At one elbow of a jack, four sheet-steel ears turn on a cross bar, and a screw pulls that bar toward the jack's middle with 12 kN. Design the bar. The ears have 22.4 mm holes and lie in two pairs, their bores centred about 16 and 20 mm from the screw's axis; the outermost faces are 44 mm apart. The screw is Tr12x2, right hand, greased, and crosses the bar at its centre. At full stroke a 17.5 mm ring on the screw runs against the bar's inner side with up to 11 kN and needs a square face there. The bar must not slide out of the ears. One per jack, 20,000 a year.

I cut the screw's thread directly in the bar, which saves a separate nut. The bar is 22 mm in diameter to suit the ears. A flat on the outer side and a 20 mm wide milled seat on the inner side, each 9 mm from the axis, leave 18 mm of thread with square ends. Nine turns bear 39 MPa. The seat offers the stop ring about 77 mm² outside the thread, so 11 kN presses at 143 MPa.

As a point load, 12 kN bends the bar with some 107 N m, roughly 460 MPa in the metal beside the hole. That asks for hardening, yet the ends must deform. So it is 23MnB4, headed, drilled and threaded soft, then induction hardened in the middle only.

The bar is 51 mm long. Once it is through the ears, each end is staked to raise a lug 2 mm proud, 0.5 mm outside the ears.

The part in CadQuery (millimetres):

```python
"""Nut trunnion."""

from math import asin, cos, degrees, radians, tan
import cadquery as cq

ARM_L = 155
PIN_X = 17  # from the jack's middle to the pivots at the arms' other ends
RISE = 17  # those pivots above and below the screw when the jack is closed
SIDE_PLAY = 0.5
ARM_ANGLE = degrees(asin(RISE / ARM_L))
ELBOW_X = PIN_X + ARM_L * cos(radians(ARM_ANGLE))
LOWER_W = 44
TRUNNION_D, TRUNNION_L, TRUNNION_FLAT, TRUNNION_EDGE = 22, 51, 9, 0.6
LUG_W, LUG_H, LUG_T = 5, 2, 1.5
SEAT_W = 20
SCREW_D, PITCH, FLANK, THREAD_DEPTH = 12, 2, 15, 1.25
NUT_GROOVE_W = 0.75
NUT_BORE = SCREW_D - PITCH
SHANK_L = 217
RUNOUT_W = 8
BEARING_L = 9.5
WASHER_T = 4
SCREW_X = -ELBOW_X - TRUNNION_FLAT - WASHER_T - BEARING_L
NUT_X = ELBOW_X - SCREW_X
THREAD_X = SHANK_L + RUNOUT_W / 2


def across(y):
    """The upright plane at y, facing -y."""
    return cq.Workplane("XZ", origin=(0, y, 0))


def thread_groove(root_d, width, outward, start, turns):
    """The turns of a trapezoidal groove about x, which opens outward (1) or inward (-1) from its root."""
    depth = THREAD_DEPTH + 0.2
    root, mouth, flare = root_d / 2, root_d / 2 + outward * depth, depth * tan(radians(FLANK))
    corners = [(root, width / 2), (root, -width / 2), (mouth, -width / 2 - flare), (mouth, width / 2 + flare)]
    helix = cq.Workplane(obj=cq.Wire.makeHelix(PITCH, PITCH, root))
    turn = cq.Workplane("XZ").polyline(corners[::outward]).close().sweep(helix, isFrenet=True).val()
    return cq.Workplane().newObject(
        [turn.moved(cq.Location(cq.Plane.YZ((start + k * PITCH, 0, 0)))) for k in range(turns)]
    )


def trunnion(hole_d, staked):
    """A bar along y with a flat toward +x, a seat toward -x and a cross hole; each end is dented to raise a lug."""
    bar = across(TRUNNION_L / 2).circle(TRUNNION_D / 2).extrude(TRUNNION_L).edges("%CIRCLE").fillet(TRUNNION_EDGE)
    flat = cq.Workplane().box(TRUNNION_D, 2 * TRUNNION_L, 2 * TRUNNION_D, centered=(False, True, True))
    seat = cq.Workplane().box(TRUNNION_D, SEAT_W, TRUNNION_D)
    hole = cq.Workplane().cylinder(TRUNNION_D, hole_d / 2).rotate((0, 0, 0), (0, 1, 0), 90)
    bar = (
        bar.cut(flat.translate((TRUNNION_FLAT, 0, 0)))
        .cut(seat.translate((-TRUNNION_FLAT - TRUNNION_D / 2, 0, 0)))
        .cut(hole)
    )
    for side in (-1, 1) if staked else ():
        lug = across(side * (LOWER_W / 2 + SIDE_PLAY)).center(0, TRUNNION_D / 2).ellipse(LUG_W / 2, LUG_H)
        dent = across(side * TRUNNION_L / 2).center(0, TRUNNION_D / 2).ellipse(LUG_W / 2, LUG_H)
        bar = bar.union(lug.extrude(-side * LUG_T)).cut(dent.extrude(side * LUG_T))
    return bar


staked = True

start = -TRUNNION_FLAT - (NUT_X - TRUNNION_FLAT - THREAD_X + PITCH / 2) % PITCH - PITCH  # in step with the screw's thread
groove = thread_groove(NUT_BORE + 2 * THREAD_DEPTH, NUT_GROOVE_W, -1, start, 2 * TRUNNION_FLAT // PITCH + 3)

result = trunnion(NUT_BORE, staked).cut(groove)
```
